A robot wrist's wires leave its turning centre through a fixed cover plate. Design the piece in that plate which holds the wires' rubber grip over the turning hub.

Heights are from the plate's underside.

- Plate: 1.52 mm thick, hole 17 mm, with one tooth 3 mm wide standing 0.8 mm into the hole.
- Hub: 14 mm across, on the same axis to within the 0.2 mm that the plate's screw holes allow, ends level with the plate's top. It turns up to 360° either way and must not rub.
- A magnet track, 18 mm across, lies below −1.8 mm.
- Screw heads on the plate stand outside a 22 mm circle.
- Grip: body 7.4 mm across and 4 mm long, to be squeezed by about 5 %, with a 9.4 mm collar on top.
- The piece must go into the loose plate from above without tools or screws, before the plate is lowered over the hub, must not turn under the wires' twist, and must stay in once the grip is fitted.
- 4,500 a year.

The piece has to be springy while it goes in and rigid afterwards. A slit with a hinge opposite does the first and the rubber grip the second: pressed into the 7.05 mm mouth, the grip keeps the bush from closing again, while the plate's hole keeps it from opening by more than 0.05 mm a side.

Acetal bends without cracking and slides if the hub ever touches it. The shape is round, so it is turned, then slotted and its barb milled to length; 4,500 a year need no mould.

The barb is 17.7 mm across, 0.35 mm a side over the plate's hole. The slit is 3.2 mm wide. Opposite it, a slot of the same width takes the plate's tooth and stops rotation.

With the slit alone, the bush would not go in by hand. Its head is a ring 6 mm thick and about 4.7 mm high, and a barb all round would have to lose 2.2 mm of circumference. That takes 2.2 × 2,700 × 85 / (3π × 6.5³), some 190 N, at the very ends of the slit: a job for pliers. So the tooth's slot runs on up through the head, from the rim to 1.2 mm from the mouth, and leaves a hinge there. The two halves swing about it, which draws in their middles but hardly their ends, so the barb stands only on the 60° midway between slit and slot on each side.

The hinge lies 4.1 mm off the axis. For the barb to pass, each half swings by 0.35 / (4.1 × sin 60°), or 0.1 rad, which takes 2 × 0.1 × 13.5 = 2.7 mm of the slit's 3.2 mm at the rim. The hinge is 4.5 mm high and thickens toward its ends, so it bends like a strip 2.4 mm long. That takes 2,700 × (4.5 × 1.2³ / 12) × 0.2 / 2.4 = 146 N mm, or some 36 N between two fingers across the head. The hinge stretches by 0.6 × 0.2 / 2.4 = 5 %, and acetal yields at 8 % or more. The slot's inner corners are rounded by 0.5 mm, so that no crack starts there.

Below, a 14.8 mm bore clears the hub by 0.4 mm a side and ends 0.5 mm above it. The plate can sit 0.2 mm off the axis and the bush another 0.05 mm in its hole, so with 0.1 mm a side the hub could rub; with 0.4 mm, at least 0.15 mm stays free. That leaves a wall of 1.05 mm in the plate's hole. The lower edge stops 1.2 mm under the plate, clear of the magnet track. A head 19 mm across and 5 mm high rests on the plate and gives the grip its full length.

The part in CadQuery (millimetres):

```python
"""Small wire bush. The plate's underside lies at z = PLATE_Z (38.6), and the slit looks toward +x."""

import math
import cadquery as cq

LEAD_IN = 0.5
EDGE = 0.3
DECK = 12  # top of the motor's rear wall
BOARD_T = 1.6
LOWER_POST = 10
UPPER_POST = 15
BOARD_Z = DECK + LOWER_POST
BOARD_TOP = BOARD_Z + BOARD_T
PLATE_Z, PLATE_T = BOARD_TOP + UPPER_POST, 1.52
PLATE_TOP = PLATE_Z + PLATE_T
MAGNET_HUB = 2.5
BUSH_BARB = 0.4
BUSH_TOP = PLATE_TOP + 5
BUSH_SLOT = 3.2
BUSH_HINGE = 1.2  # left between the tooth's slot and the mouth
BARB_L = 8.8  # 60 degrees on each side


class Module:
    """Sizes of a joint module that follow from the others."""

    def __init__(j):
        j.tube_bore = j.tube_d - 2 * j.tube_wall
        j.magnet_hub = j.tube_end + 2 * MAGNET_HUB


class Small(Module):
    tube_d, tube_wall, tube_end = 9.525, 1.24, 9


SMALL = Small()


def chamfered(corners):
    """The outline through corners (r, z); a third number is that corner's chamfer."""
    points = []
    for before, here, after in zip([corners[-1], *corners], corners, [*corners[1:], corners[0]]):
        if len(here) == 2:
            points.append(here)
            continue
        for other in (before, after):
            share = here[2] / math.dist(here[:2], other[:2])
            points.append((here[0] + (other[0] - here[0]) * share, here[1] + (other[1] - here[1]) * share))
    return points


def bush_d(j):
    return j.magnet_hub + 3


def bush_profile(j):
    hole, run, mouth, tip = bush_d(j) / 2, j.magnet_hub / 2 + 0.4, j.tube_bore / 2, PLATE_Z - 1.2
    barb = bush_neck(j)[0] / 2 + BUSH_BARB
    return [(run, tip, EDGE), (hole - 0.2, tip), (barb, PLATE_Z - 0.3), (barb, PLATE_TOP), (hole + 1, PLATE_TOP), (hole + 1, BUSH_TOP, LEAD_IN), (mouth, BUSH_TOP, EDGE),
            (mouth, PLATE_TOP + 0.5), (run, PLATE_TOP + 0.5)]


def bush_neck(j):
    """Where the cover plate snaps in: diameter, lower edge and width."""
    return bush_d(j) - 0.1, PLATE_Z - 0.1, PLATE_T + 0.1


j = SMALL
neck_d, neck_z, neck_w = bush_neck(j)

# room for the plate; below it, the barb stays only midway between slit and slot
neck = (
    cq.Workplane("XY", origin=(0, 0, neck_z - 2))
    .circle((bush_d(j) + 3) / 2)
    .circle(neck_d / 2)
    .extrude(neck_w + 2)
    .cut(cq.Workplane("XY").box(BARB_L, 2 * bush_d(j), neck_z, centered=(True, True, False)))
)

# the tooth's slot, which leaves a hinge at the mouth
slot = (
    cq.Workplane("XY")
    .box(bush_d(j), BUSH_SLOT, BUSH_TOP, centered=(False, True, False))
    .edges("|Z")
    .fillet(LEAD_IN)
    .translate((-j.tube_bore / 2 - BUSH_HINGE - bush_d(j), 0, 0))
)

slit = cq.Workplane("XY").box(bush_d(j), BUSH_SLOT, BUSH_TOP, centered=(False, True, False))

bush = (
    cq.Workplane("XZ")
    .polyline(chamfered(bush_profile(j)))
    .close()
    .revolve(360, (0, 0, 0), (0, 1, 0))
    .cut(neck)
    .cut(slot)
    .cut(slit)
)

result = bush
```
